Between its big wheels a robot has a barrel-shaped body. You are to design the upper front shell, which is the most visible cover and the way in to the power electronics. 30 a year.

Datum: the main axle, 280 mm above the floor; x is minus toward the nose. Fenders start 478 mm to each side, at a radius of 333 mm. The frame's side plates reach a radius of 327 mm. Six mounting pads, 436 to 456 mm to each side, end at a radius of about 332 mm, at 76, 120 and 163 degrees up from the rear. The chin below meets the shell at 311 mm above the floor; the rear shoulders meet it at x = 152.

A neck fairing comes up through it, 684 mm wide at x = 152, with its front leaning back by 30 degrees. In the middle that front stands at x = -247, 548 mm above the floor; it is bowed forward by 32 mm and has 135 mm corners, and each side closes in by 2.6 degrees toward the nose. Two hatches, 106 × 110 mm with 32 mm corners, sit across the chin joint at 318 mm to each side, centred 308 mm above the floor. Expect rain and 30 K of warming.

A shell almost a metre wide, 30 times a year, calls for sheet forming. I use 3 mm ABS, trimmed on a router and painted.

It is a 109-degree arc of a drum, with a radius of 373 mm in the middle that falls to 333 mm at the ends, where it meets the fenders. The crown makes the thin sheet stiff, and the arc stays below a half circle, so it lifts off its tool.

Its ends stop at 477 mm, 1 mm short of the fenders. Over the pads the inside lies about 3 mm clear. That gap is for an elastic bed, because warming by 30 K moves each end by about 0.9 mm against the frame.

The neck's opening is cut from one direction, square to the arc's chord, with about 1 mm of air round the fairing at the shell's inside. In front the fairing leans away from the cut, so there the gap opens to about 4 mm at the outside. Against rain, a 6 mm foam seal is stuck under this rim and presses on the fairing, and a rubber strip on the shoulders laps under the shell's rear edge. Each hatch cuts a notch in the lower edge with 1 mm of gap at the sides and about 1.5 mm at the top, where the hatch leans back by 4.5 degrees; the chin has the other half.

The part in build123d (millimetres):

```python
"""Barrel top. The origin lies on the floor under the main axle; x runs from nose to tail, and z up."""

import math
from functools import cache
from build123d import *

WALL = 3
SEAM = 1
AXLE_Z = TYRE_R = 280
BARREL_R, BARREL_END_R, BARREL_HALF = 373, 333, 477
BELT_Z = 311
OPENING_TILT = 30  # the neck's opening is cut square to the top shell's chord
HATCH_Y, HATCH_RISE, HATCH_W, HATCH_H, HATCH_R = 318, 4.5, 106, 110, 32
NECK_SEAM_X = 152
NECK_HALF = 342
NECK_DRAFT = 2.6
NECK_FOOT_X, NECK_FOOT_Z, NECK_TOP_X, NECK_BOW, NECK_R = -247, 548, -148, 32, 135
HEAD_Z = 717
FAR = 2000


def zone(x0=-FAR, x1=FAR, y0=-FAR, y1=FAR, z0=-FAR, z1=FAR):
    """The room between the given planes."""
    return Solid.make_box(x1 - x0, y1 - y0, z1 - z0, Plane((x0, y0, z0)))


def level(z):
    return Plane.XY.offset(z)


def end(x):
    """The end view at x: its axes are y and z, and it faces +x."""
    return Plane.YZ.offset(x)


def sin(degrees):
    return math.sin(math.radians(degrees))


def cos(degrees):
    return math.cos(math.radians(degrees))


def tan(degrees):
    return math.tan(math.radians(degrees))


def grid(dx, dy, x=0, y=0):
    """The corners of a rectangle; a side of 0 gives two places."""
    return [(x + i * dx / 2, y + j * dy / 2) for i in ((-1, 1) if dx else (0,)) for j in ((-1, 1) if dy else (0,))]


def rounded(width, height, radius, at=((0, 0),)):
    with BuildSketch() as s:
        with Locations(*at):
            RectangleRounded(width, height, radius) if radius else Rectangle(width, height)
    return s.sketch


def plan(corners, nose_bow=0, tail_bow=0):
    """An outline that is symmetric about y = 0, from its corners (x, y, radius) on one side; its ends may bow outward."""
    with BuildSketch() as s:
        with BuildLine():
            for way in (1, -1):
                Polyline(*[(x, way * y) for x, y, _ in corners])
            for (x, y, _), bow in ((corners[0], -nose_bow), (corners[-1], tail_bow)):
                ThreePointArc((x, y), (x + bow, 0), (x, -y)) if bow else Line((x, y), (x, -y))
        make_face()
        for x, y, radius in corners:
            for way in (1, -1) if radius else ():
                fillet(s.vertices().sort_by_distance((x, way * y, 0))[0], radius)
    return s.sketch


def prism(sketch, plane, start, stop):
    """A sketch laid on a plane, and drawn along its normal from start to stop."""
    return Compound([Solid.extrude(plane.offset(start) * face, plane.z_dir * (stop - start)) for face in sketch.faces()])


def through(*sections, ruled=True):
    """A solid through placed outlines."""
    return Solid.make_loft([section.face().outer_wire() for section in sections], ruled)


def cut(*shapes):
    add(list(shapes), mode=Mode.SUBTRACT)


def shell_piece(body, within, *openings):
    """A formed shell: the skin of a body, within some planes, less its openings."""
    with BuildPart() as p:
        add(body(0) & within)
        cut(body(WALL))
        if openings:
            cut(*openings)
    return p.part


def barrel_radius(y, depth=0):
    crown = (BARREL_HALF**2 + (BARREL_R - BARREL_END_R) ** 2) / (2 * (BARREL_R - BARREL_END_R))
    return BARREL_R - crown + math.sqrt((crown - depth) ** 2 - y * y)


@cache
def barrel(depth=0):
    """The crowned drum, so deep under its skin."""
    reach = BARREL_HALF + 45
    with BuildPart() as p:
        with BuildSketch(end(0)):
            with BuildLine():
                crown = ThreePointArc(*[(y, AXLE_Z - barrel_radius(y, depth)) for y in (-reach, 0, reach)])
                Polyline(crown @ 0, (-reach, AXLE_Z), (reach, AXLE_Z), crown @ 1)
            make_face()
        revolve(axis=Axis((0, 0, AXLE_Z), (0, 1, 0)))
    return p.part


OPENING_VIEW = Plane((0, 0, AXLE_Z), (cos(OPENING_TILT), 0, sin(OPENING_TILT)), (-sin(OPENING_TILT), 0, cos(OPENING_TILT)))


@cache
def neck_opening():
    """Where the collar comes through the barrel, seen square to the top shell."""
    seat = (collar(-1.2) & barrel(WALL)).faces().sort_by(Axis.Z)[-1]
    rim = Wire([e for e in seat.outer_wire().edges() if e.center().X < NECK_SEAM_X])
    with BuildSketch() as s:
        with BuildLine():
            edge = Spline(*[tuple(OPENING_VIEW.to_local_coords(rim @ (k / 60)))[:2] for k in range(61)])
            Line(edge @ 0, edge @ 1)
        make_face()
    return s.sketch


def hatch_openings():
    return rounded(HATCH_W + 2 * SEAM, HATCH_H + 2 * SEAM, HATCH_R + SEAM, grid(2 * HATCH_Y, 0, y=AXLE_Z + barrel_radius(HATCH_Y) * sin(HATCH_RISE)))


def neck_half(x):
    return NECK_HALF - abs(x - NECK_SEAM_X) * tan(NECK_DRAFT)


@cache
def collar(depth=0):
    """The neck's leaning front, so deep under its skin."""
    lean, sections = (NECK_TOP_X - NECK_FOOT_X) / (HEAD_Z - NECK_FOOT_Z), []
    for z in (NECK_FOOT_Z - 50, HEAD_Z + 50):
        nose = NECK_FOOT_X + NECK_BOW + lean * (z - NECK_FOOT_Z) + depth * math.hypot(1, lean)
        sections.append(level(z) * plan([(nose, neck_half(nose) - depth, NECK_R - depth), (NECK_SEAM_X + 30, NECK_HALF + 30 * tan(NECK_DRAFT) - depth, 0)], nose_bow=NECK_BOW))
    return through(*sections)


within = zone(x1=NECK_SEAM_X - SEAM / 2, y0=-BARREL_HALF, y1=BARREL_HALF, z0=BELT_Z + SEAM / 2)

result = shell_piece(barrel, within, prism(neck_opening(), OPENING_VIEW, 0, 400), prism(hatch_openings(), end(0), -400, -300))
```
